- This is one half of a clamp-like body round the middle of a pylon; a drone's pod is bolted to it.
- Datum: the pylon's chord plane is y = 0, with z upward. The pod bears at y = 28.
- Pylon: runs along x; symmetric aerofoil, nose up at z 494, chord 165, thickness 22, finished skins that must not be drilled.
- Other half: meets this one at y = 0 with a flush outline, an aerofoil with nose at z 549, chord 328, thickness 77 in x. Two 3 mm dowels, 10 long, at z 507 and 290, are shared equally.
- Pod: two M4 bolts pass through along y at z 535 and 324, tightened against 10 mm bosses.
- Load: half of pod and payload, 1.55 kg at 2 g, 30 N in z or along the pylon.
- Sun and light rain.
- Needed: 20 a year.

With finished skins that must not be drilled, the body has to grip by adhesive over an area. It therefore holds half the aerofoil in a fitted socket with 0.25 of play for the bond. The 30 N is small against that surface, so weight decides the rest.

PA12 from powder suits a thin hollow shell at 20 a year without a tool. The wall is 1.6, and the same wall follows the socket. The joint face is open, so loose powder pours out there. The part prints with the bolt holes upright, which keeps them round.

Bolt clamping must not crush the shell. Two solid posts, 11 in diameter, run from the joint face to the pod's face and carry it straight through. Their holes are 4.5. Two more posts take the dowels in 3.25 mm holes, 5.5 deep with a lead-in. The outer edges are rounded over 5 mm.

The model, in build123d:

```python
"""Station inner."""

import functools
import math
from collections import namedtuple
from build123d import *

Foil = namedtuple("Foil", "nose chord thick edge")
SLIP = 0.25  # play round the pylon and the dowels
LEAD_IN = 0.6
CLEAR_M4 = 4.5
WING = Foil(494, 165, 22, 1.2)
WING_SOCKET = WING._replace(nose=WING.nose - 0.12, chord=WING.chord + 0.5)  # bears on the leading edge, and clears the trailing one
STATION = Foil(549, 328, 77, 3)
FITTING_HALF, FITTING_EDGE, FITTING_WALL = 28, 5, 1.6
RECESS = (34, 51, 14)
STATION_RECESS_Z = 430
HOOK_SLOT, HOOK_SLOT_X, HOOK_SLOT_DOWN = (4, 11), 19, 30
STATION_HOLES = [(0, 464, 3), (0, 398, 3), (0, 371, 4), (-7, 364, 2), (7, 377, 2), (0, 261, 3)]
POD_BOLTS_Z = (535, 324)
DOWEL_D, DOWEL_LONG, DOWELS_Z = 3, 10, (507, 290)
CUT = Mode.SUBTRACT


def block(x, y, z):
    """A box between two values on each axis."""
    x, y, z = sorted(x), sorted(y), sorted(z)
    return Solid.make_box(x[1] - x[0], y[1] - y[0], z[1] - z[0], Plane((x[0], y[0], z[0])))


def about(middle, size):
    return middle - size / 2, middle + size / 2


def rod(start, end, d, end_d=None):
    """A cylinder, or a cone, from one point to another."""
    way = Vector(end) - Vector(start)
    plane = Plane(start, z_dir=way)
    return Solid.make_cylinder(d / 2, way.length, plane) if end_d is None else Solid.make_cone(d / 2, end_d / 2, way.length, plane)


def bore(mouth, end, d, lead=LEAD_IN):
    """A hole with a lead-in at its mouth."""
    way = Vector(end) - Vector(mouth)
    outline = Wire.make_polygon([(0, 0, 0), (d / 2 + lead, 0, 0), (d / 2, 0, lead), (d / 2, 0, way.length), (0, 0, way.length)])
    return Plane(mouth, z_dir=way) * Solid.revolve(Face(outline), 360, Axis.Z)


def across_y(y):
    """The plane on which a sketch's X is x and its Y is the height."""
    return Plane((0, y, 0), x_dir=(1, 0, 0), z_dir=(0, -1, 0))


def across_x(x):
    """The plane on which a sketch's X is y and its Y is the height."""
    return Plane((x, 0, 0), x_dir=(0, 1, 0), z_dir=(1, 0, 0))


def along_y(face, y0, y1):
    return Solid.extrude(across_y(y0) * face, (0, y1 - y0, 0))


def along_x(face, x0, x1):
    return Solid.extrude(across_x(x0) * face, (x1 - x0, 0, 0))


def polygon(*corners):
    return Face(Wire.make_polygon(corners))


def window(x, y, r):
    """A rectangle between two values each way, with round corners."""
    face = polygon((x[0], y[0]), (x[1], y[0]), (x[1], y[1]), (x[0], y[1]))
    return face.fillet_2d(r, face.vertices())


def foil_point(foil, u, inset=0):
    """Half thickness and height where the square root of the chord's share is u, inset square to the surface."""
    def surface(v):
        half = 5 * foil.thick * (0.2969 * v - 0.126 * v**2 - 0.3516 * v**4 + 0.2843 * v**6 - 0.1036 * v**8)
        return Vector(half + foil.edge / 2 * v**4, foil.nose - foil.chord * v**2)

    way = (surface(u + 1e-6) - surface(u - 1e-6)).normalized()
    return surface(u) + Vector(way.Y, -way.X) * inset


def foil_u(foil, inset, reached, low=0.0):
    """The first u at which the surface has reached a place."""
    high = 1.0
    for _ in range(40):
        u = (low + high) / 2
        low, high = (low, u) if reached(foil_point(foil, u, inset)) else (u, high)
    return high


def foil_side(foil, inset=0, top=None, bottom=None, least=0.4):
    """One side as a curve, from the nose or a height down to a height, or to where its half thickness is least."""
    first = 0 if top is None else foil_u(foil, inset, lambda p: p.Y <= top)
    last = foil_u(foil, inset, lambda p: p.X <= least, 0.5) if bottom is None else foil_u(foil, inset, lambda p: p.Y <= bottom)
    step = (last - first) / 12
    ways = [(foil_point(foil, u + 1e-4, inset) - foil_point(foil, u - 1e-4, inset)) * (step / 2e-4) for u in (first, last)]
    return Edge.make_spline([foil_point(foil, first + k * step, inset) for k in range(13)], ways, parameters=list(range(13)), scale=False)


def foil_face(foil, inset=0, top=None, bottom=None, least=0.4):
    right = foil_side(foil, inset, top, bottom, least)
    left = right.mirror(Plane.YZ)
    return Face(Wire([right, Edge.make_line(right @ 1, left @ 1), left, *([Edge.make_line(left @ 0, right @ 0)] if top is not None else [])]))


def foil_loft(stations, inset=0, ruled=True, least=0.4):
    return Solid.make_loft([across_y(y) * foil_face(foil, inset, least=least).outer_wire() for y, foil in stations], ruled)


def shrunk(foil, by):
    return Foil(foil.nose - by, foil.chord - 2 * by, foil.thick - 2 * by, foil.edge)


@functools.cache
def teardrop(foil, wall=0):
    """The whole body, about y, with rounded edges; with a wall, the room in it."""
    flat = FITTING_HALF - FITTING_EDGE
    if wall:
        return foil_loft([(wall - FITTING_HALF, shrunk(foil, 3)), (1 - flat, foil), (flat - 1, foil), (FITTING_HALF - wall, shrunk(foil, 3))], wall, least=2)
    turns = [math.radians(a) for a in (0, 22, 44, 66, 84)]
    rows = [(flat + FITTING_EDGE * math.sin(a) / math.sin(turns[-1]), shrunk(foil, FITTING_EDGE * (1 - math.cos(a)))) for a in turns]
    edge = foil_loft(rows, ruled=False)
    return along_y(foil_face(foil), -flat, flat).fuse(edge, edge.rotate(Axis.Z, 180))


def station_face(foil, recess_z, holes):
    """What the outer face of a fitting, at -y, needs behind it, and what is cut into it: the coupling for a spare module, without latch or contacts. All of it lies on the other half."""
    wide, high, deep = RECESS
    face, floor = -FITTING_HALF, deep - FITTING_HALF
    hooks = [(s * HOOK_SLOT_X, foil.nose - HOOK_SLOT_DOWN) for s in (-1, 1)]
    behind = [block(about(0, wide + 2 * FITTING_WALL), (face + 1, floor + FITTING_WALL), about(recess_z, high + 2 * FITTING_WALL))]
    behind += [rod((x, face + 1, z), (x, face + 7, z), d + 3) for x, z, d in holes]
    recess = along_y(window(about(0, wide), about(recess_z, high), 3), face, floor)
    recess = recess.cut(*[block(about(x, 5), (floor - 5, floor), about(recess_z, high)) for x in (-5, 5)], *[block(about(x, 3), (floor - 3, floor), about(recess_z, high - 14)) for x in (-13, 13)])
    cuts = [recess, *[rod((x, face, z), (x, face + 5, z), d) for x, z, d in holes]]
    cuts += [along_y(window(about(x, HOOK_SLOT[0]), about(z, HOOK_SLOT[1]), 1), face, face + 4) for x, z in hooks]
    return behind, cuts


def dowel_bosses():
    return [rod((0, -FITTING_HALF, z), (0, FITTING_HALF, z), 11) for z in DOWELS_Z]


@functools.cache
def station():
    """Sits on the middle of a pylon, which passes along x, and carries the pod at +y."""
    behind, cuts = station_face(STATION, STATION_RECESS_Z, STATION_HOLES)
    far, half = STATION.thick, FITTING_HALF
    inside = [along_x(foil_face(WING_SOCKET, -SLIP - FITTING_WALL), -far, far), *behind, *dowel_bosses(), *[rod((0, -half, z), (0, half, z), 11) for z in POD_BOLTS_Z]]
    with BuildPart() as part:
        add(teardrop(STATION))
        add(teardrop(STATION, FITTING_WALL).cut(*inside), mode=CUT)
        add(along_x(foil_face(WING_SOCKET, -SLIP), -far, far), mode=CUT)
        add([rod((0, -half, z), (0, half, z), CLEAR_M4) for z in POD_BOLTS_Z], mode=CUT)
        add([rod((0, -half, z), (0, 6 - half, z), 7.6) for z in POD_BOLTS_Z], mode=CUT)
        add([*cuts, block(about(0, 3), (-half, -5), about(STATION_RECESS_Z + 5, 30))], mode=CUT)
    return part.part


body = station()
side = 1

with BuildPart() as part:
    add(body)
    split(bisect_by=Plane((0, 0, 0), z_dir=(0, side, 0)))
    add([bore((0, 0, z), (0, side * (DOWEL_LONG / 2 + 0.5), z), DOWEL_D + SLIP, 0.4) for z in DOWELS_Z], mode=CUT)

result = part.part
```
